- Push key for the forefinger on the top edge of a toy transmitter, one left and one right: 600,000 a year.
- It should look like a red lamp lens, matching a clear red window beside it.
- Datum: outer face of the edge at the key's middle, z outward, x along the edge.
- Opening in the edge: 17.4 x 5.8 mm, wall 1.4 mm thick, 1.9 mm with the lip at the seam. The edge curves back toward the key's ends: 10 mm from the middle, the lip's inner face lies at about z -3.9. The two shells close round the key, and it must not fall out afterwards.
- Switch behind it: plunger 3.5 mm across, end at z -1.2, body face at z -5.6. Travel 0.25 mm at 1.6 N; it returns by its own spring.
- The key is set on the plunger before the shells close.
- Fingers press anywhere along its length.

Tinted polycarbonate gives the lens look and stands up to years of tapping. The key is a hollow cap, 17 x 5.4 mm with 1 mm walls, thinned to 0.72 mm beside the socket, moulded from its open end so that no parting line shows.

The crest stands 2.2 mm proud in the middle and curves down toward the ends, which draws the finger to the centre, over the switch. There is 0.2 to 0.3 mm of gap on every side in the opening, as the key narrows outward.

Inside, a round sleeve with a 3.8 mm socket slips 3.9 mm down over the plunger. That depth limits the key's tilt to about 5° when it is pressed near an end. The far ear, about 0.1 mm behind the wall, stops it sooner, and the key then works the plunger as a lever. The socket runs on up to z 1.1, which leaves 1.1 mm of plastic behind the crest, and the plunger bears on a cross of ribs that reach down to z -1.2. A square block with only its floor hollowed would join the 1 mm skin with walls 1.3 to 1.7 mm thick, and 2.2 mm at its corners, which would leave sink marks on the lens. The sleeve is 4.8 mm across at the open end. Its outside stands 6 mm deep in the core, so it has 1° of draft, and its wall is 0.45 mm thick at the open end and 0.64 mm at the skin. The ribs are drafted as well, from 0.6 mm at the skin to 0.5 mm at the plunger. The long one runs into the sleeve at both ends. The short one stops 0.7 mm from the socket's wall, as it would leave sink marks on the key's thin flanks.

An ear at each end reaches 1.4 mm past the opening, behind the wall, and keeps the key in. The open end stops 0.5 mm short of the switch body, twice the travel.

The part in FreeCAD (millimetres):

```python
"""Shoulder key."""

import math

import FreeCAD as App
import Part
from FreeCAD import Vector

DRAFT = 1
TACT_D = 3.5
SHOULDER_L = 17
SHOULDER_W = 5.4
SIDE_TACT_FRONT, SIDE_TACT_OUT = -5.6, 4.4

X, Z = Vector(1, 0, 0), Vector(0, 0, 1)
SIDES = (-1, 1)


def drafted_block(length, width, radius, low, height):
    """A block with rounded corners whose walls lean inwards by DRAFT on the way up."""
    lean = height * math.tan(math.radians(DRAFT))
    x, y, top = length / 2, width / 2, low + height
    cx, cy = x - radius, y - radius  # centres of the corners
    along = Part.Face(Part.makePolygon([
        Vector(-cx, -y, low), Vector(-cx, y, low),
        Vector(-cx, y - lean, top), Vector(-cx, lean - y, top), Vector(-cx, -y, low),
    ])).extrude(Vector(2 * cx, 0, 0))
    across = Part.Face(Part.makePolygon([
        Vector(-x, -cy, low), Vector(x, -cy, low),
        Vector(x - lean, -cy, top), Vector(lean - x, -cy, top), Vector(-x, -cy, low),
    ])).extrude(Vector(0, 2 * cy, 0))
    corners = []
    for i, (px, py) in enumerate(((cx, cy), (-cx, cy), (-cx, -cy), (cx, -cy))):
        centre = Vector(px, py, low)
        quarter = Part.makeCone(radius, radius - lean, height, centre, Z, 90)
        corners.append(quarter.rotated(centre, Z, 90 * i))
    return along.multiFuse([across] + corners).removeSplitter()


def red_cap(length, low, crest):
    """The hollow red lens of a shoulder key or of the window; +z points out of the rim."""
    bodies = []
    for inset in (0, 1):
        body = drafted_block(length - 2 * inset, SHOULDER_W - 2 * inset, 1.6 - inset, low, 8)
        crown = Part.makeCylinder(length * 1.3 - inset, 10, Vector(0, 0, -5))
        crown = crown.rotated(Vector(), X, 90).translated(Vector(0, 0, crest - length * 1.3))
        body = body.common(crown)
        if not inset:
            top = max(body.Faces, key=lambda f: f.CenterOfMass.z)
            body = body.makeFillet(0.8, top.Edges)
        bodies.append(body)
    return bodies[0].cut(bodies[1])


def ears(length, low):
    """The two tabs of a red cap that stay behind the rim."""
    return [
        Part.makeBox(2.4, 2.4, 1.1, Vector(side * (length / 2 + 0.4) - 1.2, 0.6 - 1.2, low))
        for side in SIDES
    ]


def rectangle(length, width, z):
    """A closed rectangular wire centred on the z axis."""
    x, y = length / 2, width / 2
    return Part.makePolygon([
        Vector(-x, -y, z), Vector(x, -y, z), Vector(x, y, z), Vector(-x, y, z), Vector(-x, -y, z),
    ])


low, seat, bore = SIDE_TACT_FRONT + 0.5, SIDE_TACT_FRONT + SIDE_TACT_OUT, TACT_D / 2 + 0.15

# sleeve round the switch's plunger, its seam buried in the flank
sleeve = Part.makeCone(bore + 0.5, bore + 0.61, 1.3 - low, Vector(0, 0, low)).rotated(Vector(), Z, 90)
key = red_cap(SHOULDER_L, low, 2.2).multiFuse(ears(SHOULDER_L, low) + [sleeve]).removeSplitter()
key = key.cut(Part.makeCone(bore + 0.05, bore - 0.03, 1.1 - low, Vector(0, 0, low)))

ribs = []
shrink = 2 * (1.3 - seat) * math.tan(math.radians(DRAFT))
for length, width in ((4.2, 0.6), (0.6, 2.4)):  # cross that rests on the plunger; the short rib keeps off the thin flanks
    ribs.append(Part.makeLoft([
        rectangle(length - shrink, width - shrink, seat),
        rectangle(length, width, 1.3),
    ], True, True))
key = key.multiFuse(ribs).removeSplitter()

result = key
Part.show(result)
```
